- Carries the drive end of a servo motor and bolts it to the machine. Datum: flange face z = 0, shaft axis, z rearward, y up; mm.
- Machine: 174 square face, register 114.3 +0/−0.025 × 3.2, M12 bolts with 24 washers on a 200 circle at 45°.
- Shaft seal 90 × 7 from z = −3.2. Bearing 80 × 18 from z = 8, clamped by a flat ring with four M4 screws on an 89.5 circle.
- Brake 151.85 across, seated at z = 26; four M5 screws at radius 70.5, from 30°. Its leads loop in front.
- Rear ring: spigot 161.9 × 6, entering at z = 54. Four M6 × 60 screws come from the flange side at (44.5, 78) and quarter turns, heads sunk.
- Brake socket: 25.4 square, at y = 93, z = 37.5; four M3 screws on an 18.26 square; its rear shell, 15.9 across, reaches into the casting.
- One M8 eyebolt, top corner.
- Bearing load 2.5 kN radial, 590 N axial; torque 100 N m; 80 K temperature rise; coolant.
- 10,000 a year.

The bearing seat must hold its size over 80 K. Aluminium would open it by about 0.06 mm against the steel ring, so this is grey iron, sand cast with 2 mm of machining stock and drafted walls.

The flange is 10 thick, 12 under the bolts. Behind it the corners are cut back so that washers and tools reach the bolts. A 4.2 mm lip separates seal and bearing. The bearing boss ends at z = 25.8, which leaves the ring 0.2 proud for its clamp.

Only four lands carry the brake, turned to 152 and faced at z = 26; the room between them takes the leads. These lands and the boss are heavy and freeze late. A 12 mm cove round the floor and four ribs, 16 wide and 5 high, keep iron flowing to them. The M6 heads, 6 high, sit in counterbores 6.5 deep. The socket's pad is milled from a cast ridge.

CAD program (build123d, mm):

```python
"""Front casting."""

import functools
import math
from build123d import *

RING_AT = 54
BODY_AF = 171  # the motor's eight-sided body behind this casting, across its flats
FLANGE = 174
FLANGE_T = 10
FLANGE_CORNER_R, FLANGE_BLEND_R, FLANGE_CHAMFER = 114, 6, 0.8
PILOT_D, PILOT_H = 114.29, 3.2  # the register, 114.275 to 114.3, drawn near the middle of its limits
MOUNT_PCD, MOUNT_D = 200, 13.5  # four M12 bolts
MOUNT_BOSS_D, MOUNT_SEAT_D, MOUNT_SEAT_AT = 24.5, 26, 12  # spot faces to DIN 974-1, for ISO 7089 washers; one scallops the lug
FRONT_DRAFT = 2.3
SAND_STOCK, SAND_DRAFT = 2, 1.5
RIB_SIDE = 50.5  # four ribs carry the flange screws
FLANGE_SCREW_XY = (44.5, 78)
FLANGE_SCREW_SINK, FLANGE_SCREW_BORE = 6.5, 11
FRONT_LUG_X, FRONT_LUG_AT, FRONT_LUG_R = -51, 20.5, 10
LIFT_THREAD = 17  # M8 eyebolts to DIN 580 (shank 13) or JIS B 1168 (shank 15) seat on their collars
PATCH_D, PATCH_AT, PATCH_H = 30, 21, 0.3
BRAKE_PAD, BRAKE_PAD_AT, BRAKE_PAD_TOP, BRAKE_PAD_BORE = 26, 37.5, 93, 16.5
PAD_CORNER_R, PAD_ROOT_R = 3, 5
SEAL_D, SEAL_W = 90, 7
FRONT_ROOM_D, FRONT_FLOOR = 159, 8
FRONT_BOSS_D, FRONT_LIP_D = 99, 72
BRAKE_LAND_W = 16
FEED_COVE_R, FEED_RIB_H, FEED_RIB_R = 12, 5, 2  # the ways by which screw ribs, lands and bearing boss are fed as they freeze
SPIGOT_D = 162
SPIGOT_L = 6
FRONT_BEARING = (40, 80, 18)  # 6208: bore, outside, width
FRONT_BEARING_AT = 8
KEEPER_PCD = 89.5
KEEPER_NIP = 0.2  # the outer ring stands so far proud of its boss, so that the keeper clamps it
TIE_HOLE = 6.6
BRAKE_AT = FRONT_BEARING_AT + FRONT_BEARING[2]
BRAKE_D = 152
BRAKE_RING_R = 70.5  # the brake's screws
BRAKE_MOUNT_ANGLE = 30
BRAKE_SHELL = (25.4, 2.6, 18.26, 15.9, 14, 15.9)  # size 10SL
PITCH = {2.5: 0.45, 3: 0.5, 4: 0.7, 5: 0.8, 6: 1, 8: 1.25}
DRILL_POINT = 140


def tan(degrees):
    return math.tan(math.radians(degrees))


def polar(radius, degrees):
    return radius * math.cos(math.radians(degrees)), radius * math.sin(math.radians(degrees))


def circle_of(radius, count, start=0):
    return [polar(radius, start + 360 * k / count) for k in range(count)]


def quarters(x, y):
    return [(x, y), (-y, x), (-x, -y), (y, -x)]


def square_of(side, middle):
    """Corners of a screw pattern on a top face: (x, z)."""
    return [(x, middle + z) for x, z in quarters(side / 2, side / 2)]


FLANGE_SCREWS = quarters(*FLANGE_SCREW_XY)
MOUNT_HOLES = circle_of(MOUNT_PCD / 2, 4, 45)
KEEPER_SCREWS = circle_of(KEEPER_PCD / 2, 4)
BRAKE_MOUNTS = circle_of(BRAKE_RING_R, 4, BRAKE_MOUNT_ANGLE)
BRAKE_SHELL_SCREWS = square_of(BRAKE_SHELL[2], BRAKE_PAD_AT)
FRONT_LUG_TOP = FLANGE / 2 - FRONT_LUG_AT * tan(FRONT_DRAFT)
KEEPER_THREAD = 9
BRAKE_MOUNT_THREAD = 9.5
SHELL_THREAD = 7.5
FLIP = Rot(180, 0, 0)  # a hole or screw that enters from the front
UPRIGHT = Rot(-90, 0, 0)  # one that enters from above


def level(z):
    return Plane.XY.offset(z)


def plan(y):
    """A sketch plane seen from below at height y: its x and y are the piece's x and z."""
    return Plane.XZ.offset(-y)


def half_section(points, rounds=(), radius=1):
    """A (radius, z) outline to revolve, with the corners numbered in rounds filleted."""
    with BuildSketch(Plane.XZ) as section:
        Polygon(*points, align=None)
        if rounds:
            fillet([section.vertices().sort_by_distance(points[k])[0] for k in rounds], radius)
    return section.sketch


def discs(places, d, z):
    with BuildSketch(level(z)) as outline:
        with Locations(*places):
            Circle(d / 2)
    return outline.sketch


def tap_drill(d):
    return round((d - PITCH[d]) * 20 + 0.01) / 20


def drill_depth(d, thread):
    return thread + 2 * PITCH[d]


def tapped_hole(d, thread):
    """A blind tapped hole, down from z = 0, with its chamfer and the drill's point."""
    core, depth = tap_drill(d) / 2, drill_depth(d, thread)
    with BuildPart() as hole:
        revolve(half_section([(0, 1), (d / 2 + 0.2, 1), (d / 2 + 0.2, 0), (d / 2, -0.2), (d / 2, -thread), (core, -thread), (core, -depth), (0, -depth - core / tan(DRILL_POINT / 2))]), Axis.Z)
    return hole.part


def edges_at(builder, z):
    return [edge for edge in builder.edges() if all(abs((edge @ t).Z - z) < 0.001 for t in (0, 0.5, 1))]


def at_level(places, z, turn=Location()):
    return [Pos(x, y, z) * turn for x, y in places]


def on_top(places, y):
    return [Pos(x, y, z) * UPRIGHT for x, z in places]


def corner_outline(half, side, z):
    """What is left open at one corner of the square: beside a screw rib and above a slanted flat."""
    slant, far = half * math.sqrt(2), FLANGE / 2 + 8
    with BuildSketch(level(z)) as outline:
        Polygon((side, far), (side, slant - side), (far, slant - far), (far, far), align=None)
    return outline.sketch


def front_corner(with_lug):
    """The sand that forms one corner behind the flange."""
    top = RING_AT + SAND_STOCK + 1
    with BuildPart() as sand:
        loft([corner_outline(FLANGE / 2 - z * tan(FRONT_DRAFT), RIB_SIDE + (RING_AT - z - 10) * tan(1), z) for z in (FLANGE_T, top)], ruled=True)
        if with_lug:
            reach, back = -FRONT_LUG_X + FRONT_LUG_R, FRONT_LUG_AT + FRONT_LUG_R
            with BuildSketch(Plane.YZ.offset(RIB_SIDE + 2)) as lug:
                Polygon((0, 0), (reach + back * tan(1) - 0.3, 0), (reach - 0.3, back), (0, back), align=None)
                fillet(lug.vertices().sort_by_distance((reach, back))[0], FRONT_LUG_R)
            extrude(amount=FLANGE, mode=Mode.SUBTRACT)
        inner = [e for e in sand.edges() if min(max(v.X, v.Y) for v in e.vertices()) < FLANGE / 2 + 7 and min(v.Z for v in e.vertices()) < top - 1
                 and max(e.center().X, e.center().Y) < FLANGE / 2 + 7 and not sand_is_smooth(sand.part, e)]
        fillet(inner, 2.5)
    return sand.part


def sand_is_smooth(part, edge):
    first, second = [f.normal_at(edge @ 0.5) for f in part.faces() if any(edge.is_same(e) for e in f.edges())][:2]
    return first.dot(second) > 0.999


def flange_outline(grow, z):
    """The rim of the flange's face, so much larger all round."""
    with BuildSketch(level(z)) as outline:
        Rectangle(FLANGE + 2 * grow, FLANGE + 2 * grow)
        Circle(FLANGE_CORNER_R + grow, mode=Mode.INTERSECT)
        fillet(outline.vertices(), FLANGE_BLEND_R + grow)
    return outline.sketch


@functools.cache
def front_casting_raw():
    """The grey iron casting as it leaves the sand, with its machining stock."""
    face, back = -SAND_STOCK, RING_AT + SAND_STOCK
    with BuildPart() as casting:
        extrude(flange_outline(SAND_STOCK * tan(FRONT_DRAFT), face), amount=back - face, taper=FRONT_DRAFT)
        for quarter in range(4):
            add(front_corner(quarter == 1), rotation=(0, 0, 90 * quarter), mode=Mode.SUBTRACT)
        fillet([e for e in casting.edges() if min(v.Z for v in e.vertices()) > FLANGE_T - 0.1 and e.center().Z < back - 0.1 and not sand_is_smooth(casting.part, e)], 2)
        # bolt bosses behind the flange, and the pilot
        extrude(discs(MOUNT_HOLES, MOUNT_BOSS_D, FLANGE_T - 2), amount=MOUNT_SEAT_AT + 3.6 - FLANGE_T, taper=3)
        extrude(discs([(0, 0)], PILOT_D + 2 * SAND_STOCK + 0.5, face), amount=-PILOT_H, taper=3)
        # ridge from which the pad of the brake receptacle is milled
        with BuildSketch(level(face)):
            with Locations((0, BRAKE_PAD_TOP - 8)):
                Rectangle(BRAKE_PAD + 1.6, 21)
        extrude(amount=BRAKE_PAD_AT + BRAKE_PAD / 2 - face, taper=1)
        ridge = lambda: [e for e in casting.edges() if abs(e.center().X) < BRAKE_PAD / 2 + 1 and e.center().Y > BODY_AF / 2 - 1 and face + 1 < e.center().Z < RING_AT]
        fillet([e for e in ridge() if abs(e.tangent_at(0.5).Y) > 0.9], PAD_CORNER_R)
        fillet([e for e in ridge() if e.center().Y < FLANGE / 2], 1.5)
        # brake room, bearing boss and the cored bore
        room, boss, slope = FRONT_ROOM_D / 2, FRONT_BOSS_D / 2, tan(SAND_DRAFT)
        bore, lip, boss_top = FRONT_BEARING[1] / 2 - SAND_STOCK, FRONT_LIP_D / 2 - SAND_STOCK, BRAKE_AT + SAND_STOCK
        revolve(half_section([(0, back), (room, back), (room - slope * (back - FRONT_FLOOR), FRONT_FLOOR), (boss + slope * (boss_top - FRONT_FLOOR), FRONT_FLOOR), (boss, boss_top),
                              (bore, boss_top), (bore - 0.6, FRONT_BEARING_AT + SAND_STOCK), (lip, FRONT_BEARING_AT + SAND_STOCK), (lip - 0.5, face), (lip - 0.3, face - PILOT_H), (0, face - PILOT_H)],
                             rounds=(3, 6), radius=3), Axis.Z, mode=Mode.SUBTRACT)
        # a cove round the floor, and a feeding rib from each land to the boss
        fillet(max(edges_at(casting, FRONT_FLOOR), key=lambda e: e.length), FEED_COVE_R)
        with BuildSketch(level(FRONT_FLOOR - 1)):
            with PolarLocations((boss + room) / 2, 4, BRAKE_MOUNT_ANGLE):
                Rectangle(room - boss + 2, BRAKE_LAND_W)
        extrude(amount=FEED_RIB_H + 1, taper=SAND_DRAFT)
        # four lands for the brake
        with BuildSketch(level(FRONT_FLOOR - 1)):
            with PolarLocations(BRAKE_RING_R + 3, 4, BRAKE_MOUNT_ANGLE):
                RectangleRounded(21, BRAKE_LAND_W, 5)
        extrude(amount=BRAKE_AT + 6 - FRONT_FLOOR, taper=SAND_DRAFT)
        on_rib = lambda p: boss < math.hypot(p.X, p.Y) < room and FRONT_FLOOR - 1 < p.Z < BRAKE_AT and min(abs(p.X), abs(p.Y)) > BRAKE_LAND_W / 2
        fillet([e for e in casting.edges() if on_rib(e @ 0.5) and not sand_is_smooth(casting.part, e)], FEED_RIB_R)
    return casting.part


def front_face_cut():
    """What the lathe takes from the flange side."""
    pilot, seal, seal_floor = PILOT_D / 2, SEAL_D / 2, SEAL_W - PILOT_H
    return [(0, -10), (FLANGE, -10), (FLANGE, 0), (pilot, 0), (pilot, 0.6 - PILOT_H), (pilot - 0.6, -PILOT_H), (seal + 0.5, -PILOT_H), (seal, 0.8 - PILOT_H), (seal, seal_floor),
            (FRONT_LIP_D / 2, seal_floor), (FRONT_LIP_D / 2, FRONT_BEARING_AT + 3), (0, FRONT_BEARING_AT + 3)]


def front_room_cut():
    """What the lathe takes from the brake side: spigot seat, brake seat, bearing seat"""
    spigot, brake, bearing, floor = SPIGOT_D / 2, BRAKE_D / 2, FRONT_BEARING[1] / 2, RING_AT - SPIGOT_L - 0.5
    boss, boss_face = FRONT_BOSS_D / 2 + 3, BRAKE_AT - KEEPER_NIP
    return [(0, RING_AT + 5), (FLANGE, RING_AT + 5), (FLANGE, RING_AT), (spigot + 0.6, RING_AT), (spigot, RING_AT - 1.5), (spigot, floor), (brake + 0.5, floor), (brake + 0.5, BRAKE_AT + 5),
            (brake, BRAKE_AT + 4), (brake, BRAKE_AT), (boss, BRAKE_AT), (boss, boss_face), (bearing + 0.5, boss_face), (bearing, boss_face - 0.5), (bearing, FRONT_BEARING_AT), (0, FRONT_BEARING_AT)]


with BuildPart() as casting:
    add(front_casting_raw())
    revolve(half_section(front_face_cut()), Axis.Z, mode=Mode.SUBTRACT)
    revolve(half_section(front_room_cut()), Axis.Z, mode=Mode.SUBTRACT)
    # receptacle pad, and the flat land in front of it
    with Locations((0, BRAKE_PAD_TOP, 0)):
        Box(FLANGE, 10, RING_AT, align=(Align.CENTER, Align.MIN, Align.MIN), mode=Mode.SUBTRACT)
    with BuildSketch(plan(FLANGE / 2)):
        flank, shoulder = BRAKE_PAD / 2 + 0.4 + PAD_ROOT_R, BRAKE_PAD_AT - BRAKE_PAD / 2 + PAD_CORNER_R
        Rectangle(2 * (flank + PAD_ROOT_R), shoulder, align=(Align.CENTER, Align.MIN))
        with Locations((0, BRAKE_PAD_AT)):
            RectangleRounded(2 * (flank - PAD_ROOT_R), BRAKE_PAD, PAD_CORNER_R, mode=Mode.SUBTRACT)
        with Locations((-flank, shoulder), (flank, shoulder)):
            Circle(PAD_ROOT_R)
    extrude(amount=-10, mode=Mode.SUBTRACT)
    # chamfer round the flange's face
    with BuildPart(mode=Mode.SUBTRACT):
        extrude(flange_outline(2, 0), amount=FLANGE_CHAMFER + 1)
        extrude(flange_outline(1, FLANGE_CHAMFER + 1), amount=-FLANGE_CHAMFER - 1, taper=45, mode=Mode.SUBTRACT)
    with Locations(Pos(PATCH_AT * tan(FRONT_DRAFT) - FLANGE / 2, 0, PATCH_AT) * Rot(0, FRONT_DRAFT - 90, 0)):
        Hole(PATCH_D / 2, PATCH_H)
    with Locations(*on_top([(0, BRAKE_PAD_AT)], BRAKE_PAD_TOP)):
        Hole(BRAKE_PAD_BORE / 2, 18)
    with Locations(*on_top(BRAKE_SHELL_SCREWS, BRAKE_PAD_TOP)):
        add(tapped_hole(3, SHELL_THREAD), mode=Mode.SUBTRACT)
    with Locations(Pos(FRONT_LUG_X, FRONT_LUG_TOP, FRONT_LUG_AT) * Rot(FRONT_DRAFT - 90, 0, 0)):  # square to the sloping top, on which the eyebolt seats
        add(tapped_hole(8, LIFT_THREAD), mode=Mode.SUBTRACT)
    extrude(discs(MOUNT_HOLES, MOUNT_D, 0), amount=RING_AT, mode=Mode.SUBTRACT)
    extrude(discs(MOUNT_HOLES, MOUNT_SEAT_D, MOUNT_SEAT_AT), amount=RING_AT, mode=Mode.SUBTRACT)
    with Locations(*at_level(FLANGE_SCREWS, 0, FLIP)):
        CounterBoreHole(TIE_HOLE / 2, FLANGE_SCREW_BORE / 2, FLANGE_SCREW_SINK, RING_AT)
    with Locations(*at_level(KEEPER_SCREWS, BRAKE_AT - KEEPER_NIP)):
        add(tapped_hole(4, KEEPER_THREAD), mode=Mode.SUBTRACT)
    with Locations(*at_level(BRAKE_MOUNTS, BRAKE_AT)):
        add(tapped_hole(5, BRAKE_MOUNT_THREAD), mode=Mode.SUBTRACT)

result = casting.part
```
